Design the shackle of a seaside padlock, 20,000 a year. It must enter an 11 mm hasp hole, leave a clear opening of at least 17 × 18 mm and hold 4 kN when locked. The datum is the centre of the body's top face, z up. Bores of 9.9 mm stand at x = ±14.5; the left has its floor at z = −16.7, the right holds a coil spring of 7.4 mm inside diameter, 17.2 mm long when locked, on a floor at z = −53.5. Locked, 8 mm balls at x = ±8.5, z = −7.2 must engage both legs; unlocked, they can retreat flush with the bores, and the rising legs must push them in. A fixed 3 mm pin along y, at x = 9.2, z = −13.3, must end the lift at 18 mm and then let the shackle swing right round.

Hard balls and salt air call for a hardening stainless steel, 420, bent from annealed 9.5 mm bar and hardened after cutting. Among stainless steels 420 is weak against salt: even polished and passivated after hardening it will stain, and it may pit where salt lies in the notches. So it is polished and passivated all the same, and its notches get waterproof grease at assembly. The bend radius is 14.5 mm, and the opening is 19.5 × 20.5 mm.

Each notch is 2.85 mm deep. Its lower flank is a 40° ramp, which turns lift into an inward push on the ball. At the notch 53 mm² remains, so 2 kN gives 38 MPa of tension before bending.

The pin reaches 0.95 mm into the path of the long leg. A flat 3.65 mm from the leg's axis clears it by 0.15 mm with the leg centred in its bore, and leads to a round neck of 7.3 mm. The neck's lower flank meets the pin after 18 mm, and the neck lets the leg swivel. The short leg is then 1.8 mm above the body.

A 30° chamfer on the short leg pushes its ball aside on closing. A 7 mm spigot centres the spring.

CAD program (FreeCAD, mm):

```python
"""Shackle. The origin is the centre of the body's underside, 57 mm below the brief's datum; z is up."""

from math import cos, radians, sin, sqrt, tan
import FreeCAD as App
import Part
from FreeCAD import Vector

HEIGHT = 57
EDGE = 0.5
SHACKLE_D, LEG_X, CLEAR_HEIGHT = 9.5, 14.5, 20.5
BOW_Z = HEIGHT + CLEAR_HEIGHT + SHACKLE_D / 2 - LEG_X
TOE_Z = 40.8
HEEL_Z = 20.7
TOE_CHAMFER, TOE_A, NECK_D, NECK_R = 2.2, 30, 7.3, 2.5
SPIGOT_D, SPIGOT_H, SPIGOT_CHAMFER = 7, 3.5, 1  # centres the spring, and pushes the ball aside when a shackle is put in
OPEN_GAP = 1.8
LIFT = HEIGHT - TOE_Z + OPEN_GAP
STOP_X = 9.2
STOP_Z = 43.7
SHANK_D = 3
BALL_X = 8.5
BALL_Z = 49.8
NOTCH_R, NOTCH_RISE, RAMP_A = 4.1, 0.8, 40  # the notch is drawn out upward for the overtravel; its lower flank is a ramp
FLAT_X = LEG_X - NECK_D / 2
NECK_LOW_Z = STOP_Z - LIFT + sqrt((NECK_R - SHANK_D / 2) ** 2 - (STOP_X - FLAT_X + NECK_R) ** 2)
NECK_HIGH_Z = BALL_Z - LIFT + 1


def turned_leg(x, profile):
    """A leg with its axis at x, turned from (radius, z) points."""
    points = [Vector(x + r, 0, z) for r, z in profile]
    face = Part.Face(Part.makePolygon(points + points[:1]))
    return face.revolve(Vector(x, 0, 0), Vector(0, 0, 1), 360)


def shackle_recesses():
    """Both ball notches, and the flat that runs level from the neck into the long leg's notch."""
    c, s = cos(radians(RAMP_A)), sin(radians(RAMP_A))
    y = -SHACKLE_D
    ball = Vector(BALL_X, y, BALL_Z)
    raised = ball + Vector(0, 0, NOTCH_RISE)
    ramp_start = ball + Vector(NOTCH_R * (c - s), 0, -NOTCH_R * (c + s))
    ramp_end = ball + Vector(NOTCH_R * c, 0, -NOTCH_R * s)
    ramp_mid = ball + Vector(NOTCH_R * cos(radians(RAMP_A / 2)), 0, -NOTCH_R * sin(radians(RAMP_A / 2)))
    side_low = ball + Vector(NOTCH_R, 0, 0)
    side_high = raised + Vector(NOTCH_R, 0, 0)
    top_mid = raised + Vector(NOTCH_R * cos(radians(45)), 0, NOTCH_R * sin(radians(45)))
    top = raised + Vector(0, 0, NOTCH_R)
    outline = Part.Wire([
        Part.LineSegment(ramp_start, ramp_end).toShape(),
        Part.Arc(ramp_end, ramp_mid, side_low).toShape(),
        Part.LineSegment(side_low, side_high).toShape(),
        Part.Arc(side_high, top_mid, top).toShape(),
        Part.LineSegment(top, ramp_start).toShape(),
    ])
    notch = Part.Face(outline).extrude(Vector(0, 2 * SHACKLE_D, 0))
    other_notch = notch.mirror(Vector(0, 0, 0), Vector(1, 0, 0))
    flat = Part.makeBox(
        NECK_R, 2 * SHACKLE_D, BALL_Z - NECK_HIGH_Z,
        Vector(FLAT_X - NECK_R, y, NECK_HIGH_Z),
    )
    return notch.multiFuse([other_notch, flat]).removeSplitter()


bow_section = Part.Face(Part.Wire(Part.makeCircle(SHACKLE_D / 2, Vector(LEG_X, 0, BOW_Z))))
bow = bow_section.revolve(Vector(0, 0, BOW_Z), Vector(0, -1, 0), 180)

long_leg = turned_leg(LEG_X, [
    (0, HEEL_Z - SPIGOT_H),
    (SPIGOT_D / 2 - SPIGOT_CHAMFER, HEEL_Z - SPIGOT_H),
    (SPIGOT_D / 2, HEEL_Z - SPIGOT_H + SPIGOT_CHAMFER / tan(radians(TOE_A))),
    (SPIGOT_D / 2, HEEL_Z),
    (SHACKLE_D / 2 - EDGE, HEEL_Z),
    (SHACKLE_D / 2, HEEL_Z + EDGE),
    (SHACKLE_D / 2, BOW_Z),
    (0, BOW_Z),
])

short_leg = turned_leg(-LEG_X, [
    (0, TOE_Z),
    (SHACKLE_D / 2 - TOE_CHAMFER, TOE_Z),
    (SHACKLE_D / 2, TOE_Z + TOE_CHAMFER / tan(radians(TOE_A))),
    (SHACKLE_D / 2, BOW_Z),
    (0, BOW_Z),
])

# neck on which it swivels
neck_x = FLAT_X - NECK_R
inner_low = Vector(FLAT_X, 0, NECK_LOW_Z)
inner_high = Vector(FLAT_X, 0, NECK_HIGH_Z)
outer_high = Vector(neck_x - NECK_R, 0, NECK_HIGH_Z)
outer_low = Vector(neck_x - NECK_R, 0, NECK_LOW_Z)
neck_section = Part.Wire([
    Part.LineSegment(inner_low, inner_high).toShape(),
    Part.Arc(inner_high, Vector(neck_x, 0, NECK_HIGH_Z + NECK_R), outer_high).toShape(),
    Part.LineSegment(outer_high, outer_low).toShape(),
    Part.Arc(outer_low, Vector(neck_x, 0, NECK_LOW_Z - NECK_R), inner_low).toShape(),
])
neck = Part.Face(neck_section).revolve(Vector(LEG_X, 0, 0), Vector(0, 0, 1), 360)

result = bow.fuse(long_leg).fuse(short_leg).cut(neck).cut(shackle_recesses()).removeSplitter()
Part.show(result)
```
